Design the seat of a 1:12 dollhouse chair. It joins the legs to the back. Datum: the point on its top face midway between the four legs, 37 mm above the floor.

- Four legs: axes at 19.4 mm to each side and 17.7 mm fore and aft at floor level, leaning inward 7° both ways as they rise. Tenons 2.75 mm across and 3.6 long, above 4.4 mm shoulders. Leg length will follow your thickness.
- Five uprights in a row 17.8 mm behind the datum, at 0, ±7.75 and ±15.5 mm. Tenons 2.75 mm across, reaching 3.8 mm into the seat. They lean back 8°, 7.4° and 5.7°, and outward 0, 4.5° and 9°. The outer two also have a 3.45 mm collar that goes 1 mm in and carries them.

The legs already stand in a rigid frame when the seat goes on; the uprights follow singly. Loads: 10 N on the middle, and 46 N mm from each upright. No hole may show on the opposite face. It must pass a 50 mm wide opening. Indoor use, painted white, 20,000 a year.

Nine slanted holes from two faces decide this part. I use maple board, routed to outline and drilled in a jig, since its wall must bear the uprights: 6 × 46 / (2.75 × 3.55²) = 8 MPa, against about 10 across the grain.

The outer uprights' holes reach 4.6 mm down with the drill point. A thickness of 5.5 mm leaves 0.9 mm below them. The rear leg holes overlap them in height, but pass with 1.0 mm of wood between.

All nine holes are 2.8 mm, for 0.05 mm of play; the outer two above open to 3.5 mm for the collars. The leg holes get a second drill pass, square to the underside. It opens their inner side, so the seat drops straight over four slanted tenons.

The plan is 42 by 42.5 mm, which keeps wood round every hole and passes the opening. The sides wave by less than 1 mm, for looks, in hollows of 20 mm radius or more that a router cutter follows easily. Edges are rounded 0.5 mm so that paint holds.

The model, in FreeCAD:

```python
"""Seat. The origin is on the underside, 5.5 mm straight below the brief's datum; Y points to the rear, Z up."""

from math import atan, cos, radians, sin, tan
import FreeCAD as App
import Part
from FreeCAD import Vector

PLAY = 0.05  # glue gap on the diameter of every turned tenon
LEAD_IN = 0.25  # chamfer on every end that enters a socket
DRILL_POINT = 118  # at the floor of every socket
SEATED = (LEAD_IN + PLAY / 2) / tan(radians(DRILL_POINT / 2))  # a chamfered tip bottoms so far into the drill's cone
SEAT_SOCKET = 2.8  # all nine
EASE_SHORT = 0.3  # the drill's second pass stops short of the floor
EDGE_R = 0.5  # softened edges of the top and underside
SEAT_TOP = 37
SEAT_T = 5.5
SEAT_FRONT = -20.3
SEAT_BACK = 22.2
FRONT_CORNER_R = 4
FRONT_TRIM = 0.7  # the front edge cuts across its rounded corners
BACK_CORNER_R = 3
SEAT_SIDE = [(SEAT_FRONT - FRONT_TRIM, 21), (-15.5, 21), (-6.5, 20.2), (2.5, 20.9), (11.5, 20.1), (18.5, 20.7), (SEAT_BACK, 20.7)]  # y, half width
FOOT_X = 19.4
FOOT_Y = 17.7
SPLAY = 7  # sideways, and fore and aft
FOOT_D = 5.8
FOOT_R = 2
LEG_LENGTH = 35  # with its tenon
BACK_Y = 17.8  # the uprights' feet stand in one row, so that the posts' sockets clear those of the rear legs
LEAN = 8
PITCH = 7.75  # at the seat
FAN = 4.5  # from one upright to the next
BACK_H = 33.2  # seat to the crest rail, which joins the uprights' tops and sets their slant
UPRIGHT_FOOT = -3.8
POST_SHOULDER = -1  # housed in the seat
POST_HOUSING = 3.5
RAIL_BOW_R = 160  # hollow toward the sitter
X = Vector(1, 0, 0)
Y = Vector(0, 1, 0)
Z = Vector(0, 0, 1)
SEAT_PLACE = App.Placement(Vector(0, 0, SEAT_TOP - SEAT_T), App.Rotation())
BACK_PLACE = App.Placement(Vector(0, BACK_Y, SEAT_TOP), App.Rotation(X, -LEAN))
SPINDLES, POSTS = (-1, 0, 1), (-2, 2)  # places across the back
CORNERS = [(1, -1), (-1, 1), (-1, -1), (1, 1)]  # of the legs: side, then front (-1) or rear (1)


def bow(x):
    """How far the rail comes forward at x."""
    return RAIL_BOW_R - (RAIL_BOW_R**2 - x**2) ** 0.5


def upright_place(i):
    x_at_rail = i * PITCH + BACK_H * tan(radians(i * FAN))
    axis = Vector(x_at_rail - i * PITCH, -bow(x_at_rail), BACK_H)
    return BACK_PLACE * App.Placement(Vector(i * PITCH, 0, 0), App.Rotation(Y.cross(axis), Vector(), axis, "ZXY"))


def leg_place(sx, sy):
    """The leg stands on the rounded rim of its foot; its x axis points outward."""
    axis = Vector(-sx * tan(radians(SPLAY)), -sy * tan(radians(SPLAY)), 1)
    tilt = axis.getAngle(Z)
    lift = (FOOT_D / 2 - FOOT_R) * sin(tilt) + FOOT_R * (1 - cos(tilt))
    outward = Vector(sx * cos(radians(SPLAY)), 0, sin(radians(SPLAY)))
    return App.Placement(Vector(sx * FOOT_X, sy * FOOT_Y, lift), App.Rotation(outward, Vector(), axis, "ZXY"))


def socket(piece, stick, end, d):
    """A piece's socket for a stick, with its floor at `end` along the stick: that floor, with z toward the mouth, and the diameter."""
    return piece.inverse() * stick * App.Placement(Vector(0, 0, end), App.Rotation(X, 180 if end > 0 else 0)), d


def eased(sockets):
    """Slanted sockets in a lower face, then a second pass of the drill toward each floor, square to that face.

    It opens one side of the mouth, under the stick's shoulder, so that the piece goes straight down over all its tenons at once"""
    # x points outward, which keeps the drill's seam inside the slanted socket
    return sockets + [(App.Placement(floor.Base - Z * EASE_SHORT, App.Rotation(floor.Base, Vector(), Vector(0, 0, -1), "ZXY")), d)
                      for floor, d in sockets]


def seat_sockets():
    """Legs and spindles bottom in their sockets; the posts stand on their shoulders."""
    return (eased([socket(SEAT_PLACE, leg_place(*c), LEG_LENGTH - SEATED, SEAT_SOCKET) for c in CORNERS])
            + [socket(SEAT_PLACE, upright_place(i), UPRIGHT_FOOT + SEATED, SEAT_SOCKET) for i in SPINDLES]
            + [socket(SEAT_PLACE, upright_place(i), end, d) for end, d in ((POST_SHOULDER, POST_HOUSING), (UPRIGHT_FOOT, SEAT_SOCKET)) for i in POSTS])


def waves(points):
    """A line through crests and hollows, from each to the next by two tangent arcs."""
    edges = []
    for start, end in zip(points, points[1:]):
        if start.x == end.x:
            edges.append(Part.makeLine(start, end))
        else:
            middle = (start + end) * 0.5
            chord = middle - start
            bulge = tan(atan(chord.x / chord.y) / 2) / 2  # the line runs along y at every crest and hollow
            through = start + chord * 0.5 + Vector(-chord.y, chord.x, 0) * bulge
            edges.append(Part.Arc(start, through, middle).toShape())
            edges.append(Part.Arc(middle, start + end - through, end).toShape())
    return edges


def seat_outline():
    right = [Vector(x, y, 0) for y, x in SEAT_SIDE]
    left = [Vector(-x, y, 0) for y, x in reversed(SEAT_SIDE)]
    return Part.Wire([Part.makeLine(left[-1], right[0])] + waves(right)
                     + [Part.makeLine(right[-1], left[0])] + waves(left))


def is_vertical(edge):
    return edge.BoundBox.ZLength > SEAT_T / 2


def seat_blank():
    trim = Part.makeBox(2 * SEAT_SIDE[0][1], FRONT_TRIM, SEAT_T, Vector(-SEAT_SIDE[0][1], SEAT_FRONT - FRONT_TRIM, 0))
    blank = Part.Face(seat_outline()).extrude(Z * SEAT_T)
    front = [e for e in blank.Edges if is_vertical(e) and e.CenterOfMass.y < SEAT_FRONT]
    blank = blank.makeFillet(FRONT_CORNER_R, front)
    back = [e for e in blank.Edges if is_vertical(e) and e.CenterOfMass.y > SEAT_BACK - BACK_CORNER_R]
    blank = blank.makeFillet(BACK_CORNER_R, back)
    blank = blank.cut(trim).Solids[0]
    return blank.makeFillet(EDGE_R, [e for e in blank.Edges if not is_vertical(e)])


def drill(d):
    """The drill, with its point below the origin."""
    point = d / 2 / tan(radians(DRILL_POINT / 2))
    return Part.makeCylinder(d / 2, SEAT_T).fuse(Part.makeCone(0, d / 2, point, Vector(0, 0, -point)))


result = seat_blank()
for floor, d in seat_sockets():  # blind
    tool = drill(d)
    tool.Placement = floor
    result = result.cut(tool)

Part.show(result)
```
